- Frame that joins arms, legs and battery tray of a 25 kg quadcopter; 150 a year, used in rain.
- Datum: body centre; z = 0 on the closing bottom plate; nose toward −y.
- Four arms: upright faces on the diagonals, 205 mm out. Flange 47 mm square, centre z 26, M4 on a 37 mm square, rising 4° outward, 28.9 mm pilot. Lift 137 N, 410 mm beyond.
- Two legs: x ±135; M4 at y ±24, z 6 and 38.5. Landing 366 N, 108 mm outboard.
- Latches: (±103, −186), turned 31° from the nose, and (±151, 84), sideways; M3 pairs 28.5 mm apart, z 27; 55 N.
- Deck, 1 mm, at z 43.5. Tray sinks to z 49.8.
- Camera: y −196, z 24, behind a nose plate on four M2, 96 x 25 mm apart. Inlet: (−135, −58, 26). Button M12: (−135, −90, 27). Antennas: (±135, 43, 29.5). Four M8 sockets aft: x ±13, ±39, y 70, z 26.5.
- GNSS feet: (±146, −112, 14.5), three M3.

The arms set the structure. Each brings 137 N x 0.41 m = 56 N m to its face. Bottom plate and deck, about 45 mm apart, can take this as 1.3 kN of pull and push, so the frame is an open ring that feeds them.

The walls are 2 mm, but those of the front latch pads thin to 0.8 mm toward the nose. More metal stays where loads enter: 8 mm pads behind the arm faces, 8 mm ribs behind the legs' threads, and hollowed pads under the latches. Dowel holes at the corners and beside the legs pass the pull to the bottom plate. The deck drops on a 2 mm ledge, where it can be bonded all round. The top ends at z 49.5, under the sunken tray.

The rear wall steps forward to y 70 for the sockets, and a thin tie joins the two rear corners across that bay.

A casting die isn't repaid at 150 a year, so the ring is milled from 6061 plate. Its 6.2 mm inside corners suit a 12 mm cutter. Six screw bosses end at z 10 under the ledge and stand 4.4 mm out from the wall; the wall above them takes a long-necked T-slot cutter from below, 18 mm on a neck of 8 mm, which clears the bosses by 0.6 mm and must reach 42 mm up. Anodising protects it outdoors.

The model, in CadQuery:

```python
"""Body frame. The ring that carries arms, legs and latches; its z = 0 lies on the belly plate."""

from math import cos, radians, sin, tan
import cadquery as cq

PITCH = {2: 0.4, 3: 0.5, 4: 0.7, 5: 0.8, 6: 1.0}
CLEAR = {2: 2.4, 3: 3.4, 4: 4.5, 5: 5.5, 6: 6.6}
BELLY_Z, BELLY_T, FRAME_TOP, WALL = 360, 1.5, 411, 2
FLOOR_Z = BELLY_Z + BELLY_T
SIDE_X, NOSE_X, NOSE_Y = 135, 62, -196
CHEEK, CHEEK_ANGLE = 184, 31  # the slanted walls beside the nose: distance from the centre, and their turn
BAY_X, BAY_Y, BACK_Y = 62, 70, 122  # the open bay aft, under the tray
CORNER_R, CORNER_W, CORNER_PAD, CORNER_LIP = 205, 48, 8, 11  # the four arm faces, and their thickness under and over the deck
INSIDE_R, BOSS_R, BOSS_H, RIB_T = 6.2, 3.2, 10, 5.5
DECK_Z = 405
DECK_T = 1
LEDGE_W = 6
LEDGE_T = 2
SCREW_EDGE = 4.7
WALL_SCREWS = [(s * x, y) for x, y in [(40, NOSE_Y + BOSS_R), (SIDE_X - SCREW_EDGE, -77), (BAY_X + BOSS_R, 102), (26, BAY_Y - BOSS_R)] for s in (1, -1)]  # in bosses
SIDE_BOSSES = WALL_SCREWS[2:4]  # these two run up the wall, and one takes a screw of the inlet; the others end over their threads
WALL_RIBS, RIB_SCREW_Y = [(1, 15, 31), (1, -31, -15), (-1, 15, 31), (-1, -41.5, -15)], 30  # side, from and to; each holds a screw of the belly
CORNER_SCREW_Y, RIM_THREAD, SHEAR_D, SHEAR_L = 11, 5.5, 4, 8  # two screws and a dowel under each arm face
LEG_PIN_Y = 17.5
TOP_TIE = (103, 113)
BAY_NOTCH = 110
CAMERA_Z = 385.5
CAMERA_HOLE = 25
BEZEL_SCREWS = 44
NOSE_SCREWS = (96, 25)
INLET_Y = -58
INLET_Z = 387.5
SOCKET_SCREWS = 38
SOCKET_POLES = 14
LUG_HOLE = 10.5
BUTTON_Y, BUTTON_Z = -90, 388.5
ANTENNA_Y = 43
ANTENNA_Z = 391
DATA_X, DATA_Z = (-39, -13, 13, 39), 388
MAST_BACK = 22
MAST_Z = 376
FOOT_SCREWS = [(-13, 12), (9, 12), (1, -10.5)]
ARM_Z, ARM_RISE = 387.5, 4
ARM_ANGLES = (-45, 45, 135, 225)
FLANGE_X = 5
FLANGE_SCREWS = 37
ROOT_PILOT = 29
LEG_SCREW_Y, LEG_RIB = 24, 8
LEG_SCREWS = [(s * LEG_SCREW_Y, z) for s in (-1, 1) for z in (367.5, 400)]
LATCH_Z, LATCH_SCREWS, LATCH_FRONT, LATCH_SHIFT, LATCH_SIDE, LATCH_Y = 388.5, 28.5, 212.5, -7.5, 151, 84
LATCH_PAD_Z, PAD_ROOF = (376, 406), 2
X, Y, Z = cq.Vector(1, 0, 0), cq.Vector(0, 1, 0), cq.Vector(0, 0, 1)


def pos(x, y, z=0):
    return cq.Location(cq.Vector(x, y, z))


def turn(axis, angle):
    return cq.Location(cq.Vector(0, 0, 0), axis, angle)


def spot(place):
    """The x and y of a place."""
    return place.toTuple()[0][:2]


def facing(origin, normal, x_dir=None):
    """A place whose z is the given normal."""
    return cq.Location(cq.Plane(origin=origin, xDir=x_dir, normal=normal))


def drilled(body, places, d, depth):
    """Holes that go down each place's z."""
    drill = cq.Solid.makeCylinder(d / 2, depth, cq.Vector(0, 0, -depth), Z)
    return body.cut(cq.Compound.makeCompound([drill.moved(p) for p in places]))


def tapped(body, places, d, depth):
    """Blind threads, with the core drilled three pitches deeper."""
    body = drilled(body, places, d, depth)
    return drilled(body, places, round(d - PITCH[d], 1), depth + 3 * PITCH[d])


def polygon(points):
    return cq.Face.makeFromWires(cq.Wire.makePolygon([cq.Vector(x, y, 0) for x, y in points], close=True))


def rectangle(w, h, place):
    return polygon([(-w / 2, -h / 2), (w / 2, -h / 2), (w / 2, h / 2), (-w / 2, h / 2)]).moved(place)


def prism(face, low, high):
    """The plan raised from one height to another."""
    return cq.Solid.extrudeLinear(face.moved(pos(0, 0, low)), cq.Vector(0, 0, high - low))


def merged(faces):
    """One plan that covers all the faces."""
    slabs = [prism(f, 0, -1) for f in faces]
    slab = cq.Workplane(obj=slabs[0].fuse(*slabs[1:]).clean())
    return cq.Face.makeFromWires(slab.faces(">Z").val().outerWire())


def rounded(face, outer=0, inner=0):
    """The face with its sharp outer and inner corners rounded."""
    def corners(f, convex):
        found = []
        for v in f.Vertices():
            at = cq.Vector(*v.toTuple())
            ways = [e.tangentAt(0) if (e.positionAt(0) - at).Length < 1e-4 else e.tangentAt(1) * -1
                    for e in f.Edges() if any(w.isSame(v) for w in e.Vertices())]
            if len(ways) == 2 and (ways[0] + ways[1]).Length > 0.05:
                probe = at + (ways[0] + ways[1]).normalized() * 0.05
                if (f.distance(cq.Vertex.makeVertex(*probe.toTuple())) < 1e-6) == convex:
                    found.append(v)
        return found
    for radius, convex in ((inner, False), (outer, True)):
        sharp = corners(face, convex) if radius else []
        if sharp:
            face = face.fillet2D(radius, sharp)
    return face


def both_sides(points):
    """An outline from its +x half."""
    return points + [(-x, y) for x, y in points[::-1]]


def grid(at, steps):
    return [(at[0] + i * steps[0] / 2, at[1] + j * steps[1] / 2) for i in (-1, 1) for j in (-1, 1)]


CORNERS = [turn(Z, a) * pos(CORNER_R, 0) for a in ARM_ANGLES]
ARMS = [c * pos(0, 0, ARM_Z) * turn(Y, -ARM_RISE) for c in CORNERS]
SIDES = [turn(Z, 0), turn(Z, 180)]
LATCHES = [turn(Z, s * CHEEK_ANGLE - 90) * pos(LATCH_FRONT, s * LATCH_SHIFT) for s in (1, -1)] + \
          [pos(s * LATCH_SIDE, LATCH_Y) * turn(Z, 90 - 90 * s) for s in (1, -1)]
OUTWARD = turn(Y, 90)  # turns z onto x
SHEAR_PINS = [spot(c * pos(-CORNER_PAD / 2, 0)) for c in CORNERS] + grid((0, 0), (2 * SIDE_X - LEG_RIB, 2 * LEG_PIN_Y))
RIM_SCREWS = WALL_SCREWS + grid((0, 0), (2 * (SIDE_X - SCREW_EDGE), 2 * RIB_SCREW_Y)) + \
             [spot(c * pos(-CORNER_PAD / 2, s * CORNER_SCREW_Y)) for c in CORNERS for s in (1, -1)]


def flank(side):
    """The place of a mast's foot on the flank of a front corner: z out of the wall, y up."""
    corner = CORNERS[0 if side > 0 else 3] * pos(-MAST_BACK, side * CORNER_W / 2, MAST_Z)
    return facing(corner.toTuple()[0], (side, 1, 0), (-1, side, 0))


def flange_screws():
    """Places on the arm root's flange, in the arm's frame."""
    return [pos(FLANGE_X, y, z) * OUTWARD for y, z in grid((0, 0), (FLANGE_SCREWS, FLANGE_SCREWS))]


def body_plan():
    """The frame's outline, with sharp corners."""
    a = radians(CHEEK_ANGLE)
    cheek = lambda x: (x, (x * sin(a) - CHEEK) / cos(a))
    ring = polygon(both_sides([(NOSE_X, NOSE_Y), cheek(NOSE_X), cheek(SIDE_X), (SIDE_X, BACK_Y), (BAY_X, BACK_Y), (BAY_X, BAY_Y)]))
    return merged([ring] + [rectangle(60, CORNER_W, c * pos(-30, 0)) for c in CORNERS])


def inside_plan(wall, pad):
    """What a wall of that thickness, and pads behind the arm faces, leave of the plan."""
    plan = cq.Face.makeFromWires(body_plan().outerWire().offset2D(-wall, "intersection")[0])
    return plan.cut(*[rectangle(2 * pad, CORNER_W, c) for c in CORNERS]).clean().Faces()[0]


def rebate_plan():
    """The deck drops in here, on to the ledge."""
    return rounded(inside_plan(WALL, CORNER_LIP), INSIDE_R, 2)


def room_plan(bosses):
    """The inside of the frame, with its screw bosses, and the ribs behind the threads for leg sockets, inlet and masts."""
    solid = [cq.Face.makeFromWires(cq.Wire.makeCircle(BOSS_R, cq.Vector(x, y, 0), Z)) for x, y in bosses]
    for side, y0, y1 in WALL_RIBS:
        solid.append(polygon([(side * x, y) for x, y in ((SIDE_X, y1 + LEG_RIB / 2), (SIDE_X - LEG_RIB, y1), (SIDE_X - LEG_RIB, y0), (SIDE_X, y0 - LEG_RIB / 2))]))
    for place in (CORNERS[0] * pos(0, CORNER_W / 2), CORNERS[3] * pos(0, -CORNER_W / 2)):
        solid.append(rectangle(2 * (MAST_BACK + 20), 2 * RIB_T, place))
    return rounded(inside_plan(WALL, CORNER_PAD).cut(*solid).clean().Faces()[0], INSIDE_R)


def top_tie_plan():
    """It runs into the bay's walls with the cutter's radius."""
    tie = rectangle(2 * BAY_X + WALL, TOP_TIE[1] - TOP_TIE[0] + 2 * INSIDE_R, pos(0, sum(TOP_TIE) / 2))
    openings = [rounded(rectangle(2 * BAY_X, 4 * INSIDE_R, pos(0, y + s * 2 * INSIDE_R)), INSIDE_R) for y, s in zip(TOP_TIE, (-1, 1))]
    return tie.cut(*openings).clean().Faces()[0]


def pad_plan():
    """The frame's outline with the four pads that carry the latches."""
    pads = [body_plan()]
    for side, latch, corner in zip((1, -1), LATCHES, (CORNERS[0], CORNERS[3])):
        ends = [latch * pos(0, -side * 20), latch * pos(0, side * 20), corner * pos(0, -side * CORNER_W / 2)]
        pads.append(polygon([(side * NOSE_X, NOSE_Y + 16), *[spot(e) for e in ends], (side * 100, -130), (side * NOSE_X, -160)]))
        pads.append(polygon([(side * SIDE_X, LATCH_Y - 26), (side * LATCH_SIDE, LATCH_Y - 20), (side * LATCH_SIDE, BACK_Y), (side * SIDE_X, BACK_Y)]))
    return merged(pads)


def pad_pockets():
    """They hollow the latch pads from below, between ribs for the latches' screws"""
    rib, deep, wall = LATCH_SCREWS / 2, LATCH_FRONT - CHEEK, LATCH_SIDE - SIDE_X
    front = [(-WALL, 3 - rib), (-WALL, rib - 3), (-10, rib - 3), (-10, 21), (-deep, 21), (-deep, -31), (-10, -24), (-10, 3 - rib)]
    rear = [(-WALL, 3 - rib), (-WALL, rib - 3), (-wall, rib - 3), (-wall, 3 - rib)]
    return [rounded(polygon([(x, side * y) for x, y in corners]), INSIDE_R).moved(latch)
            for latch, side, corners in zip(LATCHES, (1, -1, 1, -1), (front, front, rear, rear))]


def wall_holes():
    """The frame's holes from the sides: places, diameter, depth, and whether it is a blind thread."""
    left = lambda y, z: facing((-SIDE_X, y, z), X * -1)
    nose = lambda x, z: facing((x, NOSE_Y, CAMERA_Z + z), Y * -1)
    flanges = [arm * p * pos(0, 0, p.toTuple()[0][2] * tan(radians(ARM_RISE)) - FLANGE_X + 0.2) for arm in ARMS for p in flange_screws()]
    holes = [([c * facing((0, 0, ARM_Z), X) for c in CORNERS], ROOT_PILOT, CORNER_PAD + 1, False),
             ([nose(0, 0)], CAMERA_HOLE, WALL + 1, False),
             ([nose(s * BEZEL_SCREWS / 2, 0) for s in (1, -1)], CLEAR[3], WALL + 1, False),
             ([flank(s) * pos(s * 2, -1.5) for s in (1, -1)], 10, RIB_T + 1, False),
             ([left(INLET_Y + s * SOCKET_POLES / 2, INLET_Z) for s in (1, -1)], LUG_HOLE, RIB_T + 1, False),
             ([facing((s * SIDE_X, ANTENNA_Y, ANTENNA_Z), X * s) for s in (1, -1)], CLEAR[6], WALL + 1, False),
             ([left(BUTTON_Y, BUTTON_Z)], 12, RIB_T + 2, False),
             ([facing((x, BAY_Y, DATA_Z), Y) for x in DATA_X], 8, RIB_T, False),
             (flanges, 4, 7.7, True),
             ([s * facing((SIDE_X, y, z), X) for s in SIDES for y, z in LEG_SCREWS], 4, LEG_RIB + 0.5, False),
             ([latch * pos(0, s * LATCH_SCREWS / 2, LATCH_Z) * OUTWARD for latch in LATCHES for s in (1, -1)], 3, 7.5, True),
             ([flank(s) * pos(s * x, y) for s in (1, -1) for x, y in FOOT_SCREWS], 3, RIB_T + 4, False),
             ([left(INLET_Y + s * SOCKET_SCREWS / 2, INLET_Z) for s in (1, -1)], 3, LEG_RIB + 0.5, False),
             ([nose(x, z) for x, z in grid((0, 0), NOSE_SCREWS)], 2, RIB_T, False)]
    return [([pos(0, 0, -FLOOR_Z) * p for p in places], *sizes) for places, *sizes in holes]


top, ledge, (pad_low, pad_top) = FRAME_TOP - FLOOR_Z, DECK_Z - FLOOR_Z, [z - FLOOR_Z for z in LATCH_PAD_Z]
room = room_plan(SIDE_BOSSES)
frame = (
    cq.Workplane(obj=prism(rounded(body_plan(), 2, INSIDE_R), 0, top))
    .union(prism(rounded(pad_plan(), 2, INSIDE_R), pad_low, pad_top))
    .cut(prism(room, 0, ledge - LEDGE_T))
)
for boss in room.cut(room_plan(WALL_SCREWS)).Faces():
    frame = frame.union(prism(boss, 0, BOSS_H))
frame = (
    frame
    .cut(prism(rounded(inside_plan(WALL + LEDGE_W + 1, CORNER_LIP + LEDGE_W), INSIDE_R, LEDGE_W), 0, top))
    .cut(prism(rebate_plan(), ledge, ledge + top))
    .union(prism(top_tie_plan(), ledge - LEDGE_T, ledge))
    .cut(cq.Workplane(origin=(0, BAY_Y, ledge + DECK_T)).box(BAY_NOTCH, 4 * WALL, top, centered=(True, True, False)))
)
for pocket in pad_pockets():
    frame = frame.cut(prism(pocket, 0, pad_top - PAD_ROOF))
frame = tapped(frame, [facing((x, y, 0), Z * -1) for x, y in RIM_SCREWS], 3, RIM_THREAD)
frame = drilled(frame, [facing((x, y, 0), Z * -1) for x, y in SHEAR_PINS], SHEAR_D - 0.02, SHEAR_L + 1)
for places, d, depth, blind in wall_holes():
    frame = (tapped if blind else drilled)(frame, places, d, depth)

result = frame
```
